- Bearing for a tilting lever; one goes in from each side of it. 40 a year.
- The lever is steel, 10 mm thick, with a 16 H7 hole right through.
- A fixed steel bolt, 11.95 mm in diameter, runs through both.
- Steel cheeks stand 14 mm apart, one on each side of the lever. The lever must be centred between them and not rub on them.
- Load: 1,650 N across the bolt, shared by the two. Motion: 15 degrees to and fro, slowly.
- Battery acid mist; nobody will grease it often.

Slow, small swings under 825 N suit a plain bearing. Phosphor bronze runs well on steel and doesn't rust in place.

The seat is 4.8 mm long, so two of them meet in the 10 mm lever with 0.4 mm between. It is 16.04 mm in diameter for a press fit, with a lead-in at the end. Pressing closes the bore by about 0.03 mm, so I make it 12.03 mm; it ends at 12.00 mm and leaves the bolt 0.05 mm. The pressure is about 825 / (12 x 6.2) = 11 MPa.

A flange of 22 x 1.75 mm takes side thrust. With two, the lever is 13.5 mm wide and has 0.25 mm to each cheek.

Seat, shoulder and bore are turned in one chucking, so they run true to each other.

The model, in OpenSCAD:

```openscad
// Pivot bush. The flange stands on z = 0, the seat goes down.

$fn = 96;

lead_in = 0.5;
// bronze bushes in H7 bores; their own bores are reamed over size by what they close
press = 0.04;
closing = 0.03;
pivot_d = 12;
bush_d = 16;
bush_l = 4.8;
bush_flange_d = 22;
bush_flange_t = 1.75;

bore = pivot_d + closing;
d = bush_d + press;

// The section of a round piece about z, through corners [diameter, z].
module half_section(corners) {
    polygon([for (c = corners) [c[0] / 2, c[1]]]);
}

rotate_extrude()
    half_section([
        [bore, -bush_l],
        [d - 1, -bush_l],
        [d, lead_in - bush_l],
        [d, 0],
        [bush_flange_d, 0],
        [bush_flange_d, bush_flange_t],
        [bore + 0.6, bush_flange_t],
        [bore, bush_flange_t - 0.3]
    ]);
```
